Design the driven wheel of a small electric model car. Distances run outward from the outer face of the axle's bearing ear.

- The axle is 2.00 mm steel and ends at 7.5 mm, with a 0.2 mm chamfer. Its last 2.6 mm has a flat 0.25 mm deep.
- The wheel must stop with 0.3 mm of play to the ear, and pull off by hand.
- A pinion drives it at a reduction of 4.8. It has 10 teeth, module 0.5, 20°, profile shift +0.3, and its centre is 14.5 mm from the axle. These teeth lie from 2.6 to 6.7 mm.
- Inboard of 2.6 mm the pinion has a larger step, 9.3 mm across, which the wheel must clear.
- The tyre is a rubber O-ring, 43 × 3 mm.
- Nothing may reach beyond 20 mm.
- Torque is up to 7.9 mN m, and the load on the tyre up to 25 N.
- 2,000 a year.

A reduction of 4.8 from 10 teeth needs 48. A shift of −0.3 cancels the pinion's and keeps the centres at 14.5 mm. I mould the gear, hub and rim as one piece in acetal, which runs well without grease.

The gear begins 4.5 mm from the ear. It meshes over 2.2 mm and clears the larger step by 1.9 mm.

The bore is 7.2 mm deep, so the end of the axle stops the wheel with 0.3 mm of play left. Most of the bore is an easy 2.04 mm. Only the last 2 mm grips, at 1.94 mm and with a flat for the torque, so that a hand can pull it off.

A 1 mm web carries the rim, and six ribs stiffen its joint with the 3.6 mm hub. The rim's groove is 44 mm across at the bottom and stretches the O-ring by about 2%.

The model, in CadQuery:

```python
"""Wheel 48. z = 0 is the inner end of the hub, 0.3 mm outward from the ear; +z runs outward."""

from math import acos, cos, degrees, pi, radians, sin, sqrt, tan
import cadquery as cq

DRAFT, FINE_DRAFT = 1, 0.6
AXLE_D, AXLE_L, AXLE_CHAMFER = 2, 70, 0.2
FLAT_DEPTH = 0.25
SLIP_BORE, GRIP_BORE, GRIP_L, LEAD_IN = 2.04, 1.94, 2, 0.2  # the wheel grips on a short land, so that it pulls off by hand
TYRE_D, TYRE_CORD, TYRE_STRETCH = 49, 3, 0.5  # O-ring 43 x 3
TYRE_R = (TYRE_D - TYRE_CORD) / 2
BRACKET_L = 55
HUB_Y = BRACKET_L / 2 + 0.3  # end play of an axle
HUB_D, HUB_BORE_L = 3.6, AXLE_L / 2 - HUB_Y  # pushed home, the wheel leaves the end play
HUB_CORE_D = 1  # cores the hub beyond the axle
GEAR_AT, RIM_AT, WEB_AT, WEB_T, RIM_W = 4.2, 7.4, 10.9, 1, 5.8
TYRE_AT = RIM_AT + RIM_W / 2
RIM_R, RIM_INNER_R, GEAR_WALL = 22.8, 20.2, 1.1
BOSS_D, BOSS_H, PIP_D, PIP_H = 4.2, 1.1, 2, 0.4
HUB_RIBS, HUB_RIB_T, HUB_RIB_AT, HUB_RIB_R = 6, 0.8, 2.8, 6
RIM_LUGS, LUG_D, LUG_PROUD = 6, 1.4, 0.6
MODULE, PRESSURE_ANGLE, SHIFT, BACKLASH = 0.5, 20, 0.3, 0.06
WHEEL_TEETH = {"left front": 50, "left rear": 48, "right rear": 44, "right front": 42}


def lean(height, angle=DRAFT):
    """How far a drafted wall leans over its height."""
    return height * tan(radians(angle))


def polar(radius, angle):
    return radius * cos(radians(angle)), radius * sin(radians(angle))


def gear(teeth, shift, plane):
    """Involute spur gear with a tooth on +x."""
    pitch_r = MODULE * teeth / 2
    base_r = pitch_r * cos(radians(PRESSURE_ANGLE))
    tip_r, root_r = pitch_r + MODULE * (1 + shift), pitch_r - MODULE * (1.25 - shift)
    thickness = MODULE * (pi / 2 + 2 * shift * tan(radians(PRESSURE_ANGLE))) - BACKLASH

    def involute(radius):
        angle = acos(base_r / radius)
        return tan(angle) - angle

    start = max(base_r, root_r)
    radii = [start + (tip_r - start) * share for share in (0, 0.15, 0.4, 0.7, 1)]
    flank = [(r, degrees(thickness / 2 / pitch_r + involute(pitch_r) - involute(r))) for r in radii]
    foot, top, step = flank[0][1], flank[-1][1], 360 / teeth
    outline = plane.moveTo(*polar(root_r, -foot))
    for k in range(teeth):
        mid = k * step
        if root_r < base_r:
            outline = outline.lineTo(*polar(base_r, mid - foot))
        outline = (
            outline.spline([polar(r, mid - angle) for r, angle in flank[1:]], includeCurrent=True)
            .threePointArc(polar(tip_r, mid), polar(tip_r, mid + top))
            .spline([polar(r, mid + angle) for r, angle in flank[-2::-1]], includeCurrent=True)
        )
        if root_r < base_r:
            outline = outline.lineTo(*polar(root_r, mid + foot))
        outline = outline.threePointArc(polar(root_r, mid + step / 2), polar(root_r, mid + step - foot))
    return outline.close()


def keyed(diameter, plane):
    """A bore for a 2 mm shaft with a flat on +x, as tight on the flat as on the round."""
    radius = diameter / 2
    flat = radius - FLAT_DEPTH
    half = sqrt(radius**2 - flat**2)
    return plane.moveTo(flat, half).threePointArc((-radius, 0), (flat, -half)).close()


teeth = WHEEL_TEETH["left rear"]

web_out, rim_out, boss = WEB_AT + WEB_T, RIM_AT + RIM_W, WEB_AT + WEB_T + BOSS_H
bore_r, hub_r, core_r, land = SLIP_BORE / 2, HUB_D / 2, HUB_CORE_D / 2, HUB_BORE_L - GRIP_L
gear_inner_r = MODULE * (teeth / 2 - 1.25 - SHIFT) - GEAR_WALL

disc = [(0, web_out - 0.2), (core_r - 0.05, web_out - 0.2), (core_r, HUB_BORE_L), (core_r + 0.2, land + 0.1), (bore_r, land - 0.3), (bore_r, 0.3), (bore_r + LEAD_IN, 0), (hub_r, 0), (hub_r + lean(WEB_AT), WEB_AT),
        (RIM_INNER_R, WEB_AT), (RIM_INNER_R + 0.2, RIM_AT), (RIM_R, RIM_AT), (RIM_R, rim_out), (RIM_INNER_R + 0.8, rim_out), (RIM_INNER_R, web_out),
        (BOSS_D / 2, web_out), (BOSS_D / 2 - 0.1, boss), (PIP_D / 2, boss), (PIP_D / 2 - 0.1, boss + PIP_H), (0, boss + PIP_H)]


def rounded(edge):
    """The two edges of the rim and the edge of the boss."""
    if edge.geomType() != "CIRCLE":
        return False
    on_boss = abs(edge.Center().z - boss) < 0.01 and abs(edge.radius() - (BOSS_D / 2 - 0.1)) < 0.01
    return on_boss or abs(edge.radius() - RIM_R) < 0.01


wheel = cq.Workplane("XZ").polyline(disc).close().revolve(360, (0, 0, 0), (0, 1, 0))
wheel = wheel.edges().filter(rounded).fillet(0.4)

# the land that grips, and a seat for the whole end of the axle
seat_r = AXLE_D / 2 - AXLE_CHAMFER
seat = cq.Workplane(obj=cq.Solid.makeCone(seat_r + HUB_BORE_L, seat_r, HUB_BORE_L))
grip = keyed(GRIP_BORE, cq.Workplane("XY", origin=(0, 0, HUB_BORE_L))).extrude(-GRIP_L - 0.3)
wheel = wheel.cut(grip.intersect(seat))

tyre = (
    cq.Workplane("XZ")
    .moveTo(TYRE_R + TYRE_STRETCH, TYRE_AT)
    .circle(TYRE_CORD / 2)
    .revolve(360, (0, 0, 0), (0, 1, 0))
)
wheel = wheel.cut(tyre)

rib_h = WEB_AT - HUB_RIB_AT
rib_foot, rib_top = HUB_RIB_T / 2, HUB_RIB_T / 2 + lean(rib_h, FINE_DRAFT)
rib_section = (
    cq.Workplane("YZ", origin=(bore_r + 0.3, 0, 0))
    .polyline([(-rib_foot, HUB_RIB_AT), (rib_foot, HUB_RIB_AT), (rib_top, WEB_AT), (-rib_top, WEB_AT)])
    .close()
    .extrude(HUB_RIB_R)
)
rib = (
    cq.Workplane("XZ")
    .polyline([(0, WEB_AT), (HUB_RIB_R, WEB_AT), (hub_r - 0.2, HUB_RIB_AT), (0, HUB_RIB_AT)])
    .close()
    .extrude(HUB_RIB_T, both=True)
    .intersect(rib_section)
)
for k in range(HUB_RIBS):
    wheel = wheel.union(rib.rotate((0, 0, 0), (0, 0, 1), k * 360 / HUB_RIBS))

# ejector lugs
lug = cq.Solid.makeCone(LUG_D / 2, LUG_D / 2 + 0.08, WEB_AT - RIM_AT + LUG_PROUD)
lugs = (
    cq.Workplane("XY", origin=(0, 0, RIM_AT - LUG_PROUD))
    .polarArray(RIM_INNER_R + 0.2, 0, 360, RIM_LUGS)
    .eachpoint(lambda loc: lug.moved(loc), useLocalCoordinates=True)
)
wheel = wheel.union(lugs)

# notches in the outer rim
notches = (
    cq.Workplane("XY", origin=(0, 0, web_out + 0.3))
    .polarArray(RIM_INNER_R + 0.5, 0, 360, RIM_LUGS)
    .circle(LUG_D / 2)
    .extrude(RIM_W)
)
wheel = wheel.cut(notches)

# ring gear
gear_h = WEB_AT - GEAR_AT
gear_core = cq.Solid.makeCone(gear_inner_r, gear_inner_r - lean(gear_h), gear_h, pnt=cq.Vector(0, 0, GEAR_AT))
ring = (
    gear(teeth, -SHIFT, cq.Workplane("XY", origin=(0, 0, GEAR_AT)))
    .extrude(gear_h)
    .cut(cq.Workplane(obj=gear_core))
)

result = wheel.union(ring)
```
